- Inner frame of a pipette's handle. It holds the volume counter, the volume nut and the plunger's lower stop, and carries the eight-channel manifold.
- Datum: its top face, against the handle's bulkhead; distances downward.
- Counter rings, 15.4 mm across, down to 19.1 mm, read through a clear pane at the front. Their pinions run on a 1.5 mm axle, 9.15 mm behind the axis. A spring under the rings stands on a floor at 19.6 mm.
- Volume nut: 10 mm across, 7 mm long, starts at 21.1 mm, pulled upward.
- Lower stop: 12.8 mm flange, rests at 56.3 mm and moves 3 mm down against a 12.2 mm spring. A snap-in ring below holds the spring.
- Handle's mouth: 20.2 mm bore at 58.8 mm, tapering 0.0095 mm per mm a side.
- Two 1.7 mm tapping screws from above, 13.5 mm behind the axis, ±3.6 mm.
- Ejector rod, 4 mm, 16.2 mm behind the axis. A ring on it comes up against this piece at 21.3 mm and stops it.
- Manifold: flange clamped on the end face at 69.8 mm by an M18 × 1 nut.
- Loads: 100 N downward; 1,575 N mm bending at the nut.
- 121 °C steam. 10,000 yearly.

Every stop that sets the volume is referred to this piece, so it must stay true through the autoclave. I choose PPS with 40% glass and mould it, because counter pocket, nut seat, stop chamber and thread then come in one piece.

Two cores meet inside: one forms the counter pocket from above, the other the stop chamber from below. Between them a shoulder 1.5 mm thick backs the volume nut against its upward pull.

Near the lower end a short cone, 0.02 mm under the handle's bore, is drawn into the mouth by the two screws. The joint can hardly rattle, and the screws need no close holes. They bite into a boss behind the counter.

The neck is a tube with an M18 × 1 thread outside and a bore of about 13.3 mm, a wall of some 1.7 mm under the thread. The 1,575 N mm gives less than 10 MPa there, even beside the two small windows that catch the snap-in ring.

CAD program (build123d, mm):

```python
"""Frame. x runs downward along the axis, with the top face at x = 38.7; the front is +y."""

import math
from build123d import *

DRAFT = 0.7
PLAY = 0.2
TIGHT = 0.08
STROKE = 8
BODY_END = 97.5
BULKHEAD = 35.7
BULKHEAD_UNDER = 38.7
ROOM_D = 19.1
ROOM_SLOPE = 0.0095
FRAME_SCREWS, FRAME_SCREW_SEAT = [(-13.5, 3.6), (-13.5, -3.6)], BULKHEAD + 1.5
SELF_TAP_L = 8
PILOT_D = 1.45
END_FLOAT = 0.3
RING_PITCH = 5.6
RING_TOP = 40.4
DRIVER_L = 0.9
DISC_L = 0.8
MODULE = 0.65
RING_TEETH = 20
PINION_TEETH = 8
PINION_Y = -MODULE * (RING_TEETH + PINION_TEETH) / 2 - 0.05  # the pinion's long teeth just clear the locking disc on the counter ring
UNITS_TOP, COUNTER_FLOOR = RING_TOP + 2 * RING_PITCH, 58.3
AXLE_D, AXLE_L, AXLE_TOP = 1.5, 20, 37.5
POCKET_D, FRAME_D, PANE_ANGLE, LUG_Y = 15.8, 18.8, 26, -14.2
SCREW_D = 7
NUT_TOP, NUT_L, NUT_D = COUNTER_FLOOR + 1.5, 7, 10
FOOT_TOP = 83
FOOT_L = 4
STOP_TOP = FOOT_TOP + FOOT_L + STROKE
STOP_D = 12.8
EJECTOR_Y = -16.2
LUG_END = 60
ROD_GUIDE = 4.3
COUPLING_TOP = 100.4
FRAME_END = 108.5
COUPLING_THREAD = 18
FRAME_SHOULDER = COUPLING_TOP - 0.3  # the nut stays clear of it, and clamps the manifold's flange
SEAT_TOP = 106
SEAT_BARB = (0.55, 2.6)
SEAT_CATCH = 1.1
CUT, COMMON = Mode.SUBTRACT, Mode.INTERSECT


def spin_x(outline, mode=Mode.ADD, y=0, z=0):
    """Revolves a closed outline of (station, diameter) corners about an axis along x."""
    return revolve(Face(Wire.make_polygon([(s, y - d * 0.3, z + d * 0.4) for s, d in outline])), Axis((0, y, z), (1, 0, 0)), mode=mode)


def solid(*corners):
    """Closes a run of corners on the axis."""
    return [(corners[0][0], 0), *corners, (corners[-1][0], 0)]


def across(station):
    return Plane.YZ.offset(station)


def level(z):
    return Plane.XY.offset(z)


def slab(plane, u, v, depth, taper=DRAFT, r=0, mode=Mode.ADD):
    """Extrudes the rectangle of ranges u and v from a plane, with draft."""
    face = Pos(sum(u) / 2, sum(v) / 2) * Face.make_rect(abs(u[1] - u[0]), abs(v[1] - v[0]))
    face = plane * (face.fillet_2d(r, face.vertices()) if r else face)
    return extrude(face if depth > 0 else -face, abs(depth), taper=taper, mode=mode)


def both(size):
    return -size / 2, size / 2


def polar(r, degrees):
    return r * math.cos(math.radians(degrees)), r * math.sin(math.radians(degrees))


def pane(inner, outer, top, end, less=0):
    """A sector of the frame's wall that faces the window; it widens toward the top."""
    with BuildPart() as sector:
        for x in (top, end):
            angle = PANE_ANGLE - less + 0.08 * (COUNTER_FLOOR - x)
            with BuildSketch(across(x)):
                Polygon((0, 0), polar(15, -angle), polar(15, angle), align=None)
        loft(ruled=True)
        spin_x([(top - 1, inner), (top - 1, outer), (end + 1, outer), (end + 1, inner)], COMMON)
    return sector.part


slot, top = pane(10, 24, BULKHEAD_UNDER - 1, COUNTER_FLOOR), BULKHEAD_UNDER
seat = [(x, ROOM_D + 2 * ROOM_SLOPE * (x - top) - 0.02) for x in (STOP_TOP - 0.5, BODY_END + 0.1)]  # a cone that the screws draw into the body's mouth
with BuildPart() as frame:
    spin_x(solid((top, FRAME_D), (NUT_TOP, FRAME_D), (NUT_TOP + 2, 14.5), (STOP_TOP - 3, 14.5), *seat, (BODY_END + 0.15, 21),
                 (FRAME_SHOULDER, 21), (FRAME_SHOULDER, COUPLING_THREAD), (FRAME_END, COUPLING_THREAD)))
    spin_x(solid((top, 11.4), (top + SELF_TAP_L, 11.4), (top + SELF_TAP_L + 2, 4)), y=LUG_Y)
    spin_x(solid((top, 9.2), (NUT_TOP - 2, 9.2), (NUT_TOP - 0.5, 4)), y=PINION_Y)
    spin_x(solid((top, 7.2), (LUG_END - 0.5, 7.2), (LUG_END, 6.2)), y=EJECTOR_Y)
    spin_x(solid((top, POCKET_D + 0.4), (COUNTER_FLOOR, POCKET_D), (COUNTER_FLOOR, SCREW_D + 0.6), (NUT_TOP, SCREW_D + 0.6), (NUT_TOP, NUT_D - TIGHT), (NUT_TOP + NUT_L, NUT_D - TIGHT),
                 (NUT_TOP + NUT_L, NUT_D + 0.2), (STOP_TOP, NUT_D + 0.8), (STOP_TOP, STOP_D + PLAY), (FRAME_END, STOP_D + 0.5)), CUT)
    floor = UNITS_TOP + DRIVER_L + DISC_L + 2 * END_FLOAT
    spin_x(solid((top, 7.1), (floor, 6.8), (floor, AXLE_D + 0.1), (AXLE_TOP + AXLE_L, AXLE_D + 0.1)), CUT, PINION_Y)
    spin_x(solid((top, ROD_GUIDE + 0.4), (LUG_END, ROD_GUIDE)), CUT, EJECTOR_Y)
    for y, z in FRAME_SCREWS:
        spin_x(solid((top, PILOT_D), (FRAME_SCREW_SEAT + SELF_TAP_L + 0.8, PILOT_D)), CUT, y, z)
    add(slot, mode=CUT)
    for way in (1, -1):  # windows for the snap-in ring's barbs
        slab(level(way * (STOP_D / 2 - 0.3)), (SEAT_TOP - 0.3, SEAT_TOP + SEAT_CATCH), both(SEAT_BARB[1] + 0.4), way * 3, 0, mode=CUT)

result = frame.part
```
